The belt-side plate of a swinging arm, one per machine, 150 a year. It hangs on the motor's pivot and also closes the back of the belt cover. Coordinates: u along the arm from the pivot, w upward.

The pivot takes a bush of 110 bore and 120 outside. There is 14 between the pivot's shoulder and its keeper, and the arm needs 1 mm of float each way. A pulley neck of 76 diameter passes through at w 0; its centre is adjusted from u 510 to 558.

The cover is of 1.5 mm sheet. Its outer corners are at (655, ±33), (564, ±119), (−42, ±90) and (−113, ±26), and it can be shifted forward by up to 10. M8 screws at (240, 35) and (390, 35) hold it and move with it.

Belt pull and the load at the arm's end put 5,400 N on the pivot. Slurry splashes the back.

The plate has two jobs: carry the pivot and shut the cover. The 14 mm gap less 2 of float fixes 12 mm of thickness. The bush then sees 5,400 / (110 × 12) = 4.1 MPa.

The outline is the area that the cover encloses at both ends of its 10 mm shift, less 1 mm of clearance. Wherever the cover stands, its rim passes round the plate. The plate's ends are cut square at u −99 and 645.

A slot 84 high runs round the pulley neck and leaves 4 mm on every side over the whole adjustment. Two slots 9 high and 10 between centres let the cover's M8 screws follow.

S235 sheet is laser-cut to the outline and slots. Only the 120 seat needs more accuracy, so it is cut undersize and finished on the mill for the pressed bush. The plate is painted against slurry after the arm is welded.

The model, in CadQuery:

```python
"""Arm plate."""

import cadquery as cq

ARM_L = 538
ARM_T = 12
ARM_PLATE_U = (-99, 645)
BUSH_D = 120
TAKE_UP, GUARD_SLIDE = (-28, 20), 10  # new belts seat at -8.5, which leaves 19.5 to lay them on and 28.5 to tighten; the guard follows in its slots
SKIN = 1.5
GUARD_HALF = [(655, 33), (564, 119), (-42, 90), (-113, 26)]
GUARD_POSTS = [(240, 35), (390, 35)]
CLEAR = {5: 5.5, 6: 6.6, 8: 9, 10: 11, 12: 13.5, 16: 17.5}


guard_outline = GUARD_HALF + [(u, -w) for u, w in reversed(GUARD_HALF)]
guard_inside = (
    cq.Workplane("XY")
    .polyline(guard_outline)
    .close()
    .offset2D(-(SKIN + 1))
    .extrude(ARM_T)
    .edges("|Z")
    .fillet(2 * SKIN)
)

rear, front = ARM_PLATE_U
plate = (
    cq.Workplane("XY", origin=((rear + front) / 2, 0, 0))
    .box(front - rear, front - rear, ARM_T, centered=(True, True, False))
    .intersect(guard_inside)
    .intersect(guard_inside.translate((GUARD_SLIDE, 0, 0)))
)

openings = (
    cq.Workplane("XY")
    .circle(BUSH_D / 2)
    .moveTo(ARM_L + sum(TAKE_UP) / 2, 0)
    .slot2D(TAKE_UP[1] - TAKE_UP[0] + 84, 84)
    .pushPoints([(u + GUARD_SLIDE / 2, w) for u, w in GUARD_POSTS])
    .slot2D(GUARD_SLIDE + CLEAR[8], CLEAR[8])
    .extrude(ARM_T)
)

result = plate.cut(openings)
```
